This plate closes the rear of a small horizontal press and takes the full reaction of its ultrasonic tool, 3 kN rearward. All positions are from the weld axis.

In front of it are a base, 155 mm wide, and two upper bars. They have M8 threads at ±65 mm, 195.5 mm below and 144.5 mm above the axis. The base also has two 6 mm pins at ±35 mm, 195.5 mm below. The base's underside is 208 mm below the axis, and the bars' tops are 157 mm above it.

Behind it sits the tool's holder, with M8 screws at (±66, ±60) mm, and a hole and a slot for 6 mm pins at (±66, 0). The tool goes in from behind through the plate. It is 92 mm wide and 166 mm high as it leans.

On the rear face, 66 mm to the right as seen from behind, four M4 screws hold cable parts, 116, 134, 156 and 174 mm below the axis. We need 30 a year.

The plate must let a large tool through and still carry 3 kN between its upper and lower screws. A 108 mm window clears the 92 mm tool by 8 mm on each side. It leaves two legs 23.5 mm wide, just where the holder's screws sit.

At the lower holder screw each leg bends with about 87 N m. An M8 thread leaves 15.5 mm of width there, so a thickness of 20 mm gives 84 MPa. That suits 6061-T6, milled from plate in two set-ups. The outline follows the base and bars, 155 x 365 mm.

The heads of the frame screws are sunk 8.5 mm, so the rear face stays flat. The base's pins enter one hole and one slot, so small errors in their spacing cannot jam the joint. The holder's pins sit in two reamed holes. Its M8 threads run right through the plate, and the cable parts get blind M4 threads.

The part in CadQuery (millimetres):

```python
"""Press back plate."""

import cadquery as cq

SIDES = (-1, 1)
PITCH = {3: 0.5, 4: 0.7, 5: 0.8, 6: 1, 8: 1.25, 10: 1.5, 12: 1.75, 16: 2}
CORE = {3: 2.5, 4: 3.3, 5: 4.2, 6: 5, 8: 6.8, 10: 8.5, 12: 10.2, 16: 14}
CLEAR = {3: 3.4, 4: 4.5, 5: 5.5, 6: 6.6, 8: 9, 10: 11}
COUNTERBORE = {3: 6.5, 4: 8, 5: 10, 6: 11, 8: 14}
DOWEL_D, DOWEL_L = 6, 16  # ISO 2338 m6
DOWEL_DEPTH, DOWEL_SLOT = DOWEL_L / 2 + 1, (8, DOWEL_D + 0.04)
WEB_Z = 1048
SIDE_SINK = 8.5
WINDOW_R = 10
PRESS_Y, PRESS_W, PRESS_T = 60, 155, 20
PRESS_Z, PRESS_TOP, PRESS_BAR = 840, 1205, 25
PRESS_SCREWS = [(s * (PRESS_W - PRESS_BAR) / 2, z - WEB_Z) for s in SIDES for z in (PRESS_Z + PRESS_BAR / 2, PRESS_TOP - PRESS_BAR / 2)]
PRESS_DOWELS = [(y, PRESS_Z + PRESS_BAR / 2 - WEB_Z) for y in (-35, 35)]
PRESS_WINDOW = (108, 885 - WEB_Z, 1162 - WEB_Z)
LOOP_Y = -6
CABLE_BRACKET_SCREWS = (914, 932)
HOLDER_SCREWS = [(y, z) for y in (-66, 66) for z in (-60, 60)]
HOLDER_DOWELS = [(y, 0) for y in (-66, 66)]
EARTHS = {"press": 892, "strap": 874}


def press_end():
    """The plate's outline: the weld axis runs through the origin, y is up, and z runs from the front face to the rear."""
    return cq.Workplane("XY").center(0, (PRESS_Z + PRESS_TOP) / 2 - WEB_Z).rect(PRESS_W, PRESS_TOP - PRESS_Z)


width, low, high = PRESS_WINDOW
window = (
    cq.Workplane("XY", origin=(0, (low + high) / 2, 0))
    .rect(width, high - low)
    .extrude(PRESS_T)
    .edges("|Z")
    .fillet(WINDOW_R)
)
plate = press_end().extrude(PRESS_T).cut(window)

# Holes from the rear face; a blind tapped hole is drilled three pitches deeper.
loop_screws = [(PRESS_Y - LOOP_Y, z - WEB_Z) for z in (*CABLE_BRACKET_SCREWS, EARTHS["press"], EARTHS["strap"])]
plate = (
    plate.faces(">Z")
    .workplane(origin=(0, 0, 0))
    .pushPoints(PRESS_SCREWS)
    .cboreHole(CLEAR[8], COUNTERBORE[8], SIDE_SINK)
    .pushPoints(HOLDER_SCREWS)
    .hole(8)
    .pushPoints(HOLDER_DOWELS)
    .hole(DOWEL_D, DOWEL_DEPTH)
    .pushPoints(loop_screws)
    .hole(4, 10)
    .pushPoints(loop_screws)
    .hole(CORE[4], 10 + 3 * PITCH[4])
)

# Where a piece goes over two pins: a hole locates it, and a slot that points to the hole clocks it.
first, second = PRESS_DOWELS
dowel_hole = cq.Workplane("XY").pushPoints([first]).circle(DOWEL_D / 2).extrude(DOWEL_DEPTH)
dowel_slot = cq.Workplane("XY").pushPoints([second]).slot2D(*DOWEL_SLOT).extrude(DOWEL_DEPTH)
plate = plate.cut(dowel_hole).cut(dowel_slot)

result = plate
```
